Guides sixteen wire brushes onto the eight rings of a slip ring. Datum: the swivel axis, and the rear face of the standing housing, with distances rearward.

- Rings at 2.5 to 12.3, pitch 1.4, 58 in diameter and 1.15 wide, with barriers of 59 between. They can shift 0.15 endwise and 0.2 radially.
- A turning collar, 63 in diameter, reaches 1.1 behind the datum.
- The opening in the hub is 23 wide and runs from 0 to 14. It must locate the comb endwise.
- Circuit board: underside 43 from the axis, 22.4 wide, with two 2.4 holes at 7.4, 8 either side of centre. The comb is held to it.
- Brushes: 0.4 wire, two a ring. They come from the board 1.5 either side of centre, bend 30.5 from the axis and run outward along the ring. Their shanks must be free to spring.
- Electrical insulator, 400 a year.

The brushes must not wander onto a neighbouring ring, so each pair gets its own slot in a block of acetal, which insulates and mills cleanly.

The slots are 0.5 mm wide for 0.4 mm wire and are cut with a 32 mm slitting saw, centred 21 mm from the axis. That leaves teeth of 0.9 mm. The block is 13.92 mm long in a 14 mm opening, so it can shift only 0.04 mm either way. With slot play and ring shift added, a brush is at most 0.24 mm off where it leaves its slot, and its ring allows 0.375 mm. From there on the barriers guide it.

A standard 20 mm saw can't cut as deep. Its centre would come within 2.9 mm of the inner face, which leaves 5.8 mm for the arbor, too little for collars round the saw's 5 mm bore. The 32 mm saw leaves 17.8 mm for the arbor. Its slots run out through the block's sides, where they are 4.7 mm deep, so the teeth are held only along the slots' floors.

The inner face has a 29.9 mm radius and stands 0.4 mm off the barriers. A step 1.36 mm deep, at 32 mm radius, clears the collar.

From the board side, a well 6 mm wide and 7 mm deep meets the slots and leaves the shanks free. Two 1.7 mm holes, 5.5 mm deep, take thread-forming screws through the board.

The model, in build123d:

```python
"""Brush comb. Origin on the swivel axis at the housing's rear face; x toward the circuit board, z forward, so the comb lies at negative z."""

from math import radians, tan
from build123d import *

PLATE_T = 9
FLAT = 41
HOUSING_L = 52
END_PLAY = 0.15
REBATE = 1.2
SWIVEL_L = HOUSING_L - REBATE
CORE_L = SWIVEL_L + 2 * END_PLAY
SHOULDER_T = 1
RING_T = 1.15
BARRIER_T = 0.25
RING_PITCH = RING_T + BARRIER_T
RINGS = [SHOULDER_T + RING_T / 2 + i * RING_PITCH for i in range(8)]
COLLAR_T = 2
HUB_BORE = 64
GATE_L = 14
BOARD_Z = 2
BOARD_W = 22.4
HOUSING_Z = -PLATE_T - END_PLAY
REAR_Z = HOUSING_Z - HOUSING_L
FLANGE_Z = -PLATE_T - CORE_L
RINGS_Z = [FLANGE_Z - COLLAR_T - depth for depth in RINGS]
COMB_R, COMB_TOP, COMB_PLAY, COMB_STEP = 29.9, FLAT + BOARD_Z, 0.04, 1.4  # the step clears the thrust collar
COMB_SCREW_Y, COMB_HOLE, COMB_HOLE_DEPTH = 8, 1.7, 5.5
SAW_D, SAW_W, SAW_X, WELL_W, WELL_FLOOR = 32, 0.5, 21, 6, 36  # the saw's centre leaves 17.8 for its arbor
BRUSHES_Z = [z - REAR_Z for z in RINGS_Z]
WELL_Z, WELL_L = sum(BRUSHES_Z) / 8, 7 * RING_PITCH + 2 * SAW_W
DOWN = (Align.CENTER, Align.CENTER, Align.MAX)


def drill(d, depth):
    """A blind hole of full diameter to depth, with the drill's point."""
    with BuildPart() as hole:
        with BuildSketch(Plane.XZ):
            Polygon((0, 0), (0, -depth - d / 2 / tan(radians(59))), (d / 2, -depth), (d / 2, 0), align=None)
        revolve(axis=Axis.Z)
    return hole.part


def comb_outline():
    with BuildSketch() as sketch:
        Rectangle(COMB_TOP, BOARD_W, align=(Align.MIN, Align.CENTER))
        Circle(COMB_R, mode=Mode.SUBTRACT)
    return sketch.sketch


top = Plane((COMB_TOP, 0, WELL_Z), x_dir=(0, 1, 0), z_dir=(1, 0, 0))
with BuildPart() as comb:
    extrude(Pos(0, 0, -COMB_PLAY) * comb_outline(), 2 * COMB_PLAY - GATE_L)
    Cylinder(HUB_BORE / 2, COMB_STEP, align=DOWN, mode=Mode.SUBTRACT)
    with Locations([(SAW_X, 0, z) for z in BRUSHES_Z]):
        Cylinder(SAW_D / 2, SAW_W, mode=Mode.SUBTRACT)
    with BuildSketch(top):  # room for the brushes' stems to spring
        RectangleRounded(WELL_W, WELL_L, 1.5)
    extrude(amount=WELL_FLOOR - COMB_TOP, mode=Mode.SUBTRACT)
    with Locations([top.location * Pos(side * COMB_SCREW_Y, 0) for side in (-1, 1)]):
        add(drill(COMB_HOLE, COMB_HOLE_DEPTH), mode=Mode.SUBTRACT)

result = comb.part
```
